In a two-jaw gripper, one piece must turn 7.15 mm of piston travel into 6 mm of travel for each jaw, pushing them apart with up to 450 N at the piston and drawing them together with up to 600 N, when 6 bar helps the spring. Heights count from the underside of its head: the jaws are 12 mm wide, the room between them is 30 × 10.5 mm and ends at 8.2 mm, an 8 × 1.5 O-ring seals at 10.4 mm, an 8 mm PTFE-lined bush guides from 12.4 to 24.4 mm, and the piston's socket, 6.55 mm between flats, covers 31.9 to 40.4 mm, where an M4 screw holds it. The piece enters its seal with the piston end first, runs in grease with some coolant about, and is made 400 times a year.

Six millimetres for 7.15 is the tangent of 40°, so the head is a V with slopes 40° from the axis. To pull as well as push, each slope is a T-section: 9.5 mm wide on a 4.5 mm web, with a 2.5 mm hook on each side. Small chamfers at the ends lead the hooks into the jaws.

Head and rod are one piece, with no joint between the driving faces and the guide. The head is milled and the rod turned from 16MnCr5. Case-hardening gives hard slopes and a hard track over a tough core; slopes and rod are then ground and nickel-plated against coolant.

The rod is 7.97 mm thick, for a free fit in the bush. Two flats, 6.5 mm apart, set the piston's angle. They run out in 30° ramps, because a square step could cut the O-ring as the rod goes through.

The part in FreeCAD (millimetres):

```python
"""Wedge hook."""

import FreeCAD as App
import Part
from FreeCAD import Vector
from math import cos, radians, sin, tan


def polar(r, angle):
    return r * cos(radians(angle)), r * sin(radians(angle))


DRILL_POINT = 118
ROD_D = 8
ROD_PLAY = 0.03
ROD_TOP = 50
ROD_AF = 6.5
WEDGE_ANGLE, WEDGE_W, WEDGE_WEB, WEDGE_H, WEDGE_Z = 40, 9.5, 4.5, 7.8, 9.6
CORE_X = 0.4
HOOK_X = 4
SLOPE_X = 7.4
HOOK_LEAD, HOOK_LEAD_L = 0.4, 0.7
WEDGE_RATIO = tan(radians(WEDGE_ANGLE))
ROD_TAP = (3.3, 8.7, 4, 7.5, 4.4)  # diameter, full-diameter depth, thread, thread depth, mouth diameter
ROD_RAMP_ANGLE = 30  # the rod's flats run out in ramps, which lead it through its seal
PISTON_Z = 43
HUB_H = 1.5
SOCKET_DEPTH = ROD_TOP - PISTON_Z + HUB_H


def face(profile, y=0):
    """A face through (x, z) points, at y."""
    points = [Vector(x, y, z) for x, z in profile]
    return Part.Face(Part.makePolygon(points + points[:1]))


def turned(profile):
    """Revolves (radius, height) points about the z axis."""
    return face(profile).revolve(Vector(0, 0, 0), Vector(0, 0, 1), 360)


def drill(hole, z):
    """The tool for a hole down from height z; a thread is plain, at its major diameter."""
    d, depth, tap, tap_depth, mouth = hole
    r, top = d / 2, tap / 2
    profile = [(0, 0), (mouth / 2, 0), (top, mouth / 2 - top)]
    profile += [(top, tap_depth), (r, tap_depth), (r, depth)]
    profile += [(0, depth + r / tan(radians(DRILL_POINT / 2)))]
    return turned([(x, z - down) for x, down in profile])


def mirrored(half):
    """Closes an outline that is symmetric about its second axis."""
    return half + [(-u, v) for u, v in reversed(half)]


def on_slope(x, z):
    """The point at height z of the wedge slope that starts at x."""
    return x + z * WEDGE_RATIO, z


def lead_in(x, z, out):
    """The chamfer that ends the slope from x at height z: its point on the slope, then its point at the end."""
    corner, across = on_slope(x, z), polar(out * HOOK_LEAD, -WEDGE_ANGLE)
    return [on_slope(x, z - HOOK_LEAD_L * cos(radians(WEDGE_ANGLE))), (corner[0] + across[0], z + across[1])]


def wedge_half():
    """The V-shaped head, whose slide section ends square to its slope."""
    thick = (SLOPE_X - HOOK_X) * cos(radians(WEDGE_ANGLE))
    return [on_slope(SLOPE_X, 0), *lead_in(SLOPE_X, WEDGE_H - thick * sin(radians(WEDGE_ANGLE)), -1), on_slope(HOOK_X, WEDGE_H)]


def hook_groove():
    """The groove beside the web, flared where the jaw's lip enters."""
    start, end = lead_in(HOOK_X, WEDGE_H, 1)
    return [on_slope(CORE_X, 0), on_slope(HOOK_X, 0), start, end, (end[0], WEDGE_H), on_slope(CORE_X, WEDGE_H)]


def rod_profile():
    r, top = (ROD_D - ROD_PLAY) / 2, ROD_TOP - WEDGE_Z
    return [(r - 0.5, top), (r, top - 1), (r, WEDGE_H)]


top = ROD_TOP - WEDGE_Z
flats, ramp = top - SOCKET_DEPTH, (ROD_D - ROD_AF) / 2 / tan(radians(ROD_RAMP_ANGLE))

wedge = face(mirrored(wedge_half()), -WEDGE_W / 2).extrude(Vector(0, WEDGE_W, 0))
for side in (1, -1):
    groove = face(hook_groove(), side * WEDGE_WEB / 2).extrude(Vector(0, side * WEDGE_W, 0))
    wedge = wedge.cut(groove)
    wedge = wedge.cut(groove.mirror(Vector(0, 0, 0), Vector(1, 0, 0)))

rod = turned([(0, top), *rod_profile(), (0, WEDGE_H)])
wedge = wedge.fuse(rod).removeSplitter()

flat = face(
    [(ROD_AF / 2, top), (ROD_AF / 2, flats), (ROD_D / 2, flats - ramp), (ROD_D / 2, top)], -ROD_D / 2
).extrude(Vector(0, ROD_D, 0))
wedge = wedge.cut(flat)
wedge = wedge.cut(flat.mirror(Vector(0, 0, 0), Vector(1, 0, 0)))
wedge = wedge.cut(drill(ROD_TAP, top))

result = wedge.removeSplitter()
Part.show(result)
```
